The robot's right motor housing needs a base that carries all its electrics, so that a plain cover can be lowered over them. Positions are from the robot's centre, heights from the floor's upper face. Two servos, 46.5 x 34 mm and 28.5 high, have their shafts 100 mm out on the diagonals and their fronts 19.8 mm beside them; the cases run along the diagonals, from 11.25 mm inward of the shaft. Each has four M2.5 holes below, 4 and 28 mm outward of the shaft and 11 and 23 mm behind the front, and at stall twists with 3.0 N m; their cases may reach 69 °C. A 57 x 50 mm board is centred at (144.5, 0), with holes at ±24.5 and ±21. A snap-in switch for a 20 mm hole in a 2 mm panel sits at (100, 0), 35 mm up. A 12 mm threaded inlet with 11 mm flats sits in the rear wall, whose outer face is 18 mm beside the diagonal, 149.5 mm out along it and 17 mm up. Posts of 30 x 15 mm pass through at (153.8, ±94.4), their 15 mm along the diagonal. From below, M3 screws go up into the cover at (140.0, ±108.2) and (167.6, ±80.6), and at (57.6, ±11.7) into the bridge that joins the two housings. For each servo's horn the cover has a slot 22.5 mm wide, open below. Yearly need: 100.

Servo cases at 69 °C rule out PLA, so the floor is PETG. It is printed on its outer face, with everything else standing upward.

The plate is 2.5 mm thick, with countersunk holes for the servo screws. If the two under a servo took its stall torque alone, as a couple, each would carry 3.0 N m / 24 mm = 125 N. Low ribs leave 0.5 mm at each end of the case, so they guide the servo in and the screws alone locate it.

Four posts lift the board 4 mm, to clear its solder joints. The switch stands on a 25 mm tower with a 20.1 mm bore. Windows 10 mm wide end 2 mm below the top: the switch's wings snap under that edge, and its leads come out there.

The inlet has an upright panel, 26 x 26 x 2.4 mm, with two ribs 10 mm deep that brace it against the push of the plug. Its hole has flats, so the inlet can't turn when its nut is tightened.

The model, in CadQuery:

```python
"""Right floor. The origin is the robot's centre at table height, so the floor's upper face is at z = 354; +y is the rear.

r runs outward along a diagonal, and t square to it, into the housing.
"""

import math
import cadquery as cq

ROOT2 = math.sqrt(2)
CORNERS = [(1, -1), (1, 1), (-1, 1), (-1, -1)]  # signs of the four corners
FAR = 500
PLAY, SLIDE = 0.2, 0.3  # a side, where prints push together and where they slide
LEAD_IN = 0.6
M3_CLEAR, M3_COARSE = 3.4, 3.6
HOUSING_PLAN = (182, 188.7, 150, 150, 50.5, 15)
POST_W = 30
POST_D = 15
POST_R = 175.5
POST_T = 42
Z_UNDER, FLOOR_T, Z_TOP = 351.5, 2.5, 389
WALL = 2.4
Z_FLOOR = Z_UNDER + FLOOR_T
FACE_T = 18
BRIDGE_X = 52
NOSE_SCREW = (57.6, 11.7)
POST_SCREW_T = 19.5  # to each side of a post
SERVO_W, SERVO_L, SERVO_D, SERVO_NOSE = 28.5, 46.5, 34, 11.25
SERVO_LOW_HOLES = [(4, 23), (28, 11)]  # along the case, behind its front: 24 x 12, centred in the depth; screwed to the floor
SERVO_TOP_HOLES = [(4, 11), (28, 23)]  # screwed to the cover
SERVO_PLAY = 0.5
SERVO_WALL = 1.5
HORN_D = 20.5
HORN_ROOM = HORN_D + 2
AXIS_R, Z_AXIS, SERVO_T = 100, Z_FLOOR + SERVO_W / 2, FACE_T + SERVO_WALL + SLIDE
BOARD_X = 144.5
BOARD_LIFT = 4
BOARD_HOLES = [(x * 24.5, y * 21) for x, y in CORNERS]
SWITCH_X = 100
SWITCH_HOLE = 20
SWITCH_PANEL = 2
TOWER_D, TOWER_WINDOW = 25, 10
JACK_R = 149.5
Z_JACK = 371
JACK_D = 12
JACK_FLATS = 11
PANEL_W, PANEL_H, PANEL_RIB = 26, 26, 10


def rt(r, t, sy):
    return (r + t) / ROOT2, sy * (r - t) / ROOT2


def facing_drum(r, t, z, sy):
    """On a housing's face: z points along the servo shaft, out of the housing, x outward along the diagonal."""
    return cq.Plane((*rt(r, t, sy), z), (1, sy, 0), (-1, sy, 0))


def upright(r, t, z, sy):
    """z points up, x outward along the diagonal."""
    return cq.Plane((*rt(r, t, sy), z), (1, sy, 0), (0, 0, 1))


def outline():
    """The robot's eight-sided plan, from which the floor is cut: what lies beyond the bridge and between the housing's faces."""
    x, r, _, _, side_r, _ = (v - SLIDE for v in HOUSING_PLAN)
    half = [(BRIDGE_X, BRIDGE_X - FACE_T * ROOT2), rt(r, FACE_T, 1), (x, r * ROOT2 - x)]
    return (
        cq.Workplane("XY", origin=(0, 0, Z_UNDER))
        .polyline(half + [(a, -b) for a, b in half[::-1]])
        .close()
        .extrude(FLOOR_T)
        .edges("|Z")
        .edges(">X")
        .fillet(side_r)
    )


def socket(plane, thick, wide, depth):
    """Room from its mouth at z = 0 upward, with a lead-in on all sides but the outer one, +x."""
    lead_in = (
        cq.Workplane(plane)
        .center(-LEAD_IN / 2, 0)
        .rect(thick + LEAD_IN, wide + 2 * LEAD_IN)
        .workplane(offset=LEAD_IN)
        .center(LEAD_IN / 2, 0)
        .rect(thick, wide)
        .loft()
    )
    return cq.Workplane(plane).rect(thick, wide).extrude(depth).union(lead_in)


def post_socket(r, sy):
    """Leaves the post 0.6 on its inner side and 0.3 at each flank; a second one, further out, opens the notch through the floor's edge."""
    return socket(upright(r - SLIDE, POST_T, Z_UNDER, sy), POST_D + 2 * SLIDE, POST_W + 2 * SLIDE, FLOOR_T)


NOSE_SCREWS = [(NOSE_SCREW[0], sy * NOSE_SCREW[1]) for sy in (-1, 1)]  # into the bridge's tongue, from below and from above
COVER_SCREWS = NOSE_SCREWS + [rt(POST_R, POST_T + s * POST_SCREW_T, sy) for sy in (-1, 1) for s in (-1, 1)]


def housing_floor():
    """Floors and bridge carry all the electrics and are wired from above; the covers carry no lead, and go on last."""
    part = outline()
    underside = cq.Workplane("XY", origin=(0, 0, Z_UNDER))
    for sy in (-1, 1):
        tongue = (  # shuts the horn's slot and locates the cover
            cq.Sketch()
            .push([(0, sy * SERVO_W / 4)])
            .rect(HORN_ROOM - 2 * PLAY, SERVO_W / 2)
            .reset()
            .circle(HORN_ROOM / 2 + 1, mode="s")
            .push([(0, sy * 1)])
            .rect(HORN_ROOM, SERVO_W / 2, mode="s")
            .reset()
        )
        part = part.union(
            cq.Workplane(facing_drum(AXIS_R, FACE_T, Z_AXIS, sy)).placeSketch(tongue).extrude(-SERVO_WALL)
        )
        ribs = (  # ribs guide the servo; its screws locate it
            cq.Workplane(upright(AXIS_R - SERVO_NOSE + SERVO_L / 2, SERVO_T + SERVO_D / 2 - 4, Z_FLOOR, sy))
            .rarray(SERVO_L + 2 * SERVO_PLAY + 2, 1, 2, 1)
            .rect(2, 14)
            .extrude(4)
        )
        part = part.union(ribs)

    part = (
        part.copyWorkplane(cq.Workplane(cq.Plane((0, 0, Z_UNDER), (1, 0, 0), (0, 0, -1))))
        .pushPoints([rt(AXIS_R + a, SERVO_T + b, sy) for sy in (-1, 1) for a, b in SERVO_LOW_HOLES])
        .cskHole(2.8, 5.6, 90, FLOOR_T)
    )
    marks = (  # marks under the servo's other two holes
        underside.pushPoints([rt(AXIS_R + a, SERVO_T + b, sy) for sy in (-1, 1) for a, b in SERVO_TOP_HOLES])
        .circle(2.4)
        .extrude(0.6)
    )
    part = part.cut(marks)
    for sy in (-1, 1):
        part = part.cut(post_socket(POST_R, sy)).cut(post_socket(POST_R + POST_D, sy))
    screws = (
        cq.Workplane("XY", origin=(0, 0, Z_UNDER))
        .pushPoints(COVER_SCREWS)
        .circle(M3_COARSE / 2)
        .extrude(FLOOR_T)
    )
    return part.cut(screws)


board = cq.Workplane("XY", origin=(BOARD_X, 0, Z_UNDER)).pushPoints(BOARD_HOLES)
board_posts = board.circle(3.5).extrude(FLOOR_T + BOARD_LIFT)
board_holes = (
    cq.Workplane("XY", origin=(BOARD_X, 0, Z_UNDER))
    .pushPoints(BOARD_HOLES)
    .circle(M3_CLEAR / 2)
    .extrude(FLOOR_T + BOARD_LIFT)
)

# tower for the motor switch, whose wings and leads come out at the windows
tower_base = (SWITCH_X, 0, Z_FLOOR)
tower = (
    cq.Workplane("XY", origin=tower_base)
    .circle(TOWER_D / 2)
    .circle(SWITCH_HOLE / 2 + 0.05)
    .extrude(Z_TOP - Z_FLOOR)
    .cut(
        cq.Workplane("XY", origin=tower_base).box(
            TOWER_D, TOWER_WINDOW, Z_TOP - SWITCH_PANEL - Z_FLOOR, centered=(True, True, False)
        )
    )
)

# ribbed panel for the 12 V inlet
panel_plane = upright(JACK_R, FACE_T + WALL + PANEL_RIB, Z_FLOOR, 1)
panel = (
    cq.Workplane(panel_plane)
    .box(PANEL_W, WALL + PANEL_RIB, PANEL_H, centered=(True, False, False))
    .cut(cq.Workplane(panel_plane).box(PANEL_W - 2 * WALL, PANEL_RIB, PANEL_H, centered=(True, False, False)))
)
jack = cq.Sketch().circle(JACK_D / 2 + PLAY).rect(FAR, JACK_FLATS + 2 * PLAY, mode="i")
jack_hole = cq.Workplane(facing_drum(JACK_R, FACE_T, Z_JACK, 1)).placeSketch(jack).extrude(-WALL)

result = housing_floor().union(board_posts).cut(board_holes).union(tower).union(panel).cut(jack_hole)
```
